Between a metronome's winding arbor and its mainspring sits a wheel that lets the key turn one way only. Positions are along the arbor from the middle of the frame, plus away from the key. The frame's limbs stand at ±7.5 mm. The arbor has a 4 mm knurl from -7.3 to 0.5, then a 2.4 mm tail. A nylon barrel turns round this piece: its floor lies from 1.7 to 2.7 with a 7.2 mm hole, and its lid begins at 6.1. The spring, 3 mm wide and centred at 4.4, winds on this piece and hooks into it with a 1 mm bent end. The escape wheel's teeth, 1.5 mm thick and centred at 0, pass 4.5 mm from the arbor's axis. A click spring, 4.5 mm wide and centred at -4, lies 8.3 mm from the axis with its end square to the teeth. It holds 6.5 N mm; a forced key puts in 0.4 N m. Runs dry; 50,000 a year.

Wheel, barrel bearing and spring core turn together, so one acetal moulding does all three, and acetal runs well against the nylon barrel.

The wheel is 3.5 mm thick with 16 teeth on a 9 mm radius, so the key falls back 22.5 degrees at most. Each tooth has a radial face 0.7 mm high for the click's end, and a flat back that the blade lies against.

An 8.2 mm sleeve runs from the key's limb to 1.5 mm, with 0.2 mm left at the limb and at the barrel's floor. From there a core of 7 mm diameter passes through the floor and carries the spring. A slot 1 mm wide and 1.1 mm deep takes the hook. The core ends 0.7 mm short of the lid, which leaves room for the gate mark.

The bore is 3.9 mm, so the knurl presses in 0.1 mm tight on the diameter. The forced key puts 200 N on a seat of about 98 mm², only 2 MPa.

The part in CadQuery (millimetres):

```python
"""Ratchet. The ratchet wheel, on a sleeve that carries the barrel and is the spring's core."""

from math import cos, pi, radians, sin, tan
import cadquery as cq

CORNER_R = 0.5
LEAD_IN = 0.3
RIB_DRAFT = 0.6
PLAY = 0.1
MOULDED_PLAY = 0.2
LIMB_Y = 7.5
BARREL_FROM = 1.7
BARREL_TO = 7.1
ROOM_FROM = 2.7
CORE_R = 3.5
LID_T = 1
SPRING_T = 0.1
HOOK_R, HOOK_L, HOOK_SLOT_W = 0.4, 1, 1
HOOK_SLOT_AT = HOOK_R + (HOOK_SLOT_W - SPRING_T) / 2
ARBOR_D = 4
TAIL_FROM = 0.5
KNURL_GRIP = 0.1  # only the crests bite into the ratchet
TAIL_HOLE_D = 2.5
RATCHET_R, RATCHET_TEETH, RATCHET_W, RATCHET_Y = 9, 16, 3.5, 4
RATCHET_ROOT, SLEEVE_R = RATCHET_R * cos(2 * pi / RATCHET_TEETH), 4.1
CORE_END = BARREL_TO - LID_T - 0.7  # the ratchet's gate is on this end, which stands clear of the lid


def polar(radius, angle):
    return radius * cos(radians(angle)), radius * sin(radians(angle))


shoulder = BARREL_FROM - MOULDED_PLAY
bottom = MOULDED_PLAY - LIMB_Y
slope = tan(radians(RIB_DRAFT))
angles = [360 * k / RATCHET_TEETH for k in range(RATCHET_TEETH)]

# the sleeve narrows both ways from the middle of the wheel
sleeve = (
    cq.Workplane("XZ")
    .polyline([
        (0, bottom),
        (SLEEVE_R - (-RATCHET_Y - bottom) * slope, bottom),
        (SLEEVE_R, -RATCHET_Y),
        (SLEEVE_R - (shoulder + RATCHET_Y) * slope, shoulder),
        (CORE_R, shoulder),
        (CORE_R - (CORE_END - shoulder) * slope, CORE_END),
        (0, CORE_END),
    ])
    .close()
    .revolve(360, (0, 0, 0), (0, 1, 0))
)
ratchet = (
    cq.Workplane("XY", origin=(0, 0, -RATCHET_Y))
    .polyline([polar(r, a) for a in angles for r in (RATCHET_ROOT, RATCHET_R)])
    .close()
    .extrude(RATCHET_W / 2, both=True)
    .union(sleeve)
)

# the corners between the wheel and the sleeve
corners = cq.selectors.BoxSelector(
    (-1, -1, -RATCHET_Y - RATCHET_W / 2 - 0.1),
    (1, 1, -RATCHET_Y + RATCHET_W / 2 + 0.1),
)
ratchet = ratchet.edges("%CIRCLE").edges(corners).fillet(CORNER_R)

hook_slot = (  # for the inner hook
    cq.Workplane("XY", origin=(0, 0, ROOM_FROM))
    .center(CORE_R, HOOK_SLOT_AT)
    .rect(2 * (HOOK_L + PLAY), HOOK_SLOT_W)
    .extrude(CORE_END)
)
tail_hole = (  # clear of the arbor's tail
    cq.Workplane("XY")
    .circle((TAIL_HOLE_D + MOULDED_PLAY) / 2)
    .extrude(LIMB_Y, taper=-RIB_DRAFT)
)
result = (
    ratchet.cut(hook_slot)
    .faces("<Z")
    .workplane(origin=(0, 0, 0))  # the knurl's seat
    .cskHole(ARBOR_D - KNURL_GRIP, ARBOR_D + LEAD_IN, 90, depth=LIMB_Y + TAIL_FROM)
    .cut(tail_hole)
)
```
